- Wheel of a small suction fan in a robot vacuum, turning at 13,000 rpm, clockwise seen from the inlet. Target: about 800 Pa from 11 W.
- All heights are measured from the motor's front face, toward the inlet.
- Motor shaft: 2 mm, knurled, ends at 11. It alone carries the wheel.
- Fan case: bore 62.4, floor at 2, two screw heads on it up to 4.5, at 8.5 from the axis. A tongue on its wall reaches in to 28 from the axis.
- Cover ring, joined on later: outside 54, inlet 26, underside at 15.5, its inner lower edge bevelled by 1. The wheel must centre it.
- Air has passed a filter; fine dust remains.
- 50,000 a year.

Pressure comes from tip speed: 54 mm at 13,000 rpm gives 37 m/s, and half of 1.2 x 37² is some 800 Pa, to be measured. The stress from spinning is small, of the order of 1,130 x 37² = 1.5 MPa, so unfilled PA6 will do. It is also tough enough to be pressed onto a knurl. Injection moulding forms blades, disc and hub at once, because the blades are open on the ring's side. A gate on the hub fills the wheel evenly, which helps its balance.

Seven blades curve backward from radius 12 to 26.8. They are 2 mm thick measured round the circumference. The back disc is 1.5 mm thick and starts at 5.2, which leaves 0.7 mm over the screw heads.

The hub's bore is 1.96 mm for the 2 mm shaft and 8.5 mm deep. It ends at 11.7, which is 0.7 mm beyond the shaft, so a wheel pressed fully home would touch the screw heads. The press needs a stop that leaves the disc at 5.2. The hub's outside rises in a cone that turns the air outward. Each blade keeps a small nose inside the ring's edge, and the seven noses centre it.

The part in CadQuery (millimetres):

```python
"""Impeller. z points toward the inlet, and the motor's front face lies at z = 48 (FAN_Z)."""

from math import cos, degrees, radians, sin
import cadquery as cq

DRAFT = 0.6
BIN_TOP = 68.0
FAN_Z = 48.0
IMPELLER_D = 54.0
INLET_D = 26.0
BLADES = 7


def polar(r, angle):
    return r * cos(radians(angle)), r * sin(radians(angle))


def spun(points):
    """A profile of (r, z) turned about z."""
    return cq.Workplane("XZ").polyline(points).close().revolve(360, (0, 0), (0, 1))


BLADE_TOP = 63.5


def make_impeller_ring():
    r = INLET_D / 2
    return spun([(r + 1, BLADE_TOP), (IMPELLER_D / 2, BLADE_TOP), (IMPELLER_D / 2, BLADE_TOP + 1.5), (r + 1.3, BLADE_TOP + 1.5), (r + 1.2, BIN_TOP - 0.8), (r - 0.1, BIN_TOP - 0.8), (r, BLADE_TOP + 1)])


back = FAN_Z + 5.2

# curved backward
line = [(INLET_D / 2 - 1, 0), (19.5, 28), (IMPELLER_D / 2 - 0.2, 52)]
one = [polar(r, a) for r, a in line]
two = [polar(r, a + degrees(2 / r)) for r, a in line]
blade = (
    cq.Workplane("XY", origin=(0, 0, back + 1))
    .moveTo(*one[0])
    .threePointArc(one[1], one[2])
    .lineTo(*two[2])
    .threePointArc(two[1], two[0])
    .close()
    .extrude(BLADE_TOP + 0.9 - (back + 1), taper=DRAFT)
)

impeller = spun([(0, back - 2), (2.9, back - 2), (3, back), (IMPELLER_D / 2, back), (IMPELLER_D / 2, back + 1.5), (4, back + 1.5), (2.6, back + 7), (0, back + 8.2)])
for k in range(BLADES):
    impeller = impeller.union(blade.rotate((0, 0, 0), (0, 0, 1), 360 * k / BLADES))
impeller = impeller.cut(make_impeller_ring())  # leaves a nose on each blade, which centres the ring

# a plain bore, into which the shaft's knurl cuts
bore = cq.Workplane("XY", origin=(0, 0, back - 2)).circle(1.96 / 2).extrude(8.5)
impeller = impeller.cut(bore)

result = impeller
```
